- Passes a gearmotor's torque into a roller lock, freeing the rollers first. The lock then holds the load when the motor stops.
- Datum: the shaft axis; z = 0 on the driver's motor side, 0.4 mm from the reducer's face.
- Motor shaft: 4 mm with a flat 1.5 mm from its centre, 2.4 mm of it usable, up to 0.7 N m in both directions.
- Lock ring: 16 mm bore, from z = 2.6 to 6.8. The housing round it is 21 mm.
- Four rollers, 3 mm in diameter and 4 mm long, stand at (±2.95, ±5.79). Two diagonally opposite ones lock each direction of turning, and must be pushed about 0.4 mm toward x = 0 before the cam is driven that way.
- Cam: two lugs along x, 4 mm wide, reaching 7.85 mm from the axis.
- A cover closes the lock at z = 6.8.
- Greased, reversing at every grip.
- 400 needed each year.

The order of contact settles this part: roller first, then lug. I turn a 19 mm disc, 2.5 mm thick, with a 15.7 mm boss 4 mm high, and mill a cross through the boss. Four dogs remain.

One slot is 9.1 mm wide, which leaves 0.1 mm between dog and roller. The other is 5.2 mm wide, 0.6 mm clear of the cam's lugs on each side. The driver therefore turns nearly 5° before it meets the lugs, and by then two opposite dogs have moved the two rollers that lock this direction the 0.4 mm. The other two dogs turn away from their rollers, which lock only the other direction.

The disc overlaps the lock ring's 16 mm bore and so keeps the rollers in. It still runs 1 mm clear of the housing.

The shaft's flat is the hard spot. 0.7 N m on a flat 2.4 mm long and 1.3 mm to each side of centre peaks near 500 MPa at its edge, reversing at each grip. I choose 42CrMo4, hardened to about 50 HRC.

CAD program (FreeCAD, mm):

```python
"""Lock driver."""

import FreeCAD as App
import Part
from FreeCAD import Vector

LEAD_IN = 0.3
LOCK_W = 4.2
DRIVER_T = 2.5
LOCK_CAM_D = 15.7
LOCK_DRIVER = [
    (0, 0),
    (19 - 2 * LEAD_IN, 0),
    (19, LEAD_IN),
    (19, DRIVER_T),
    (LOCK_CAM_D, DRIVER_T),
    (LOCK_CAM_D, DRIVER_T + 4 - 0.2),
    (LOCK_CAM_D - 2 * 0.2, DRIVER_T + 4),
    (0, DRIVER_T + 4),
]
DOG_GAPS = (9.1, 5.2)  # for the rollers and for the cam's lugs: two dogs push their rollers 0.4 out of the wedges before the other two meet the lugs
D_SHAFT, D_FLAT = 4, 1.5


def lathe_section(profile):
    """The half section of a turned piece from its (diameter, z) corners."""
    points = [Vector(d / 2, 0, z) for d, z in profile]
    return Part.Face(Part.makePolygon(points + points[:1]))


def oblong(width, length, height, z):
    return Part.makeBox(width, length, height, Vector(-width / 2, -length / 2, z))


def drive_hole(d=D_SHAFT + 0.02, flat=D_FLAT + 0.02):
    beyond_flat = Part.makeBox(d, 2 * d, DRIVER_T + 2, Vector(flat, -d, -1))
    return Part.makeCylinder(d / 2, DRIVER_T).cut(beyond_flat)


def dog_gaps():
    return oblong(DOG_GAPS[0], 28, LOCK_W, DRIVER_T).fuse(oblong(28, DOG_GAPS[1], LOCK_W, DRIVER_T))


driver = lathe_section(LOCK_DRIVER).revolve(Vector(0, 0, 0), Vector(0, 0, 1), 360)
driver = driver.cut(dog_gaps()).removeSplitter()
driver = driver.cut(drive_hole()).removeSplitter()

result = driver
Part.show(result)
```
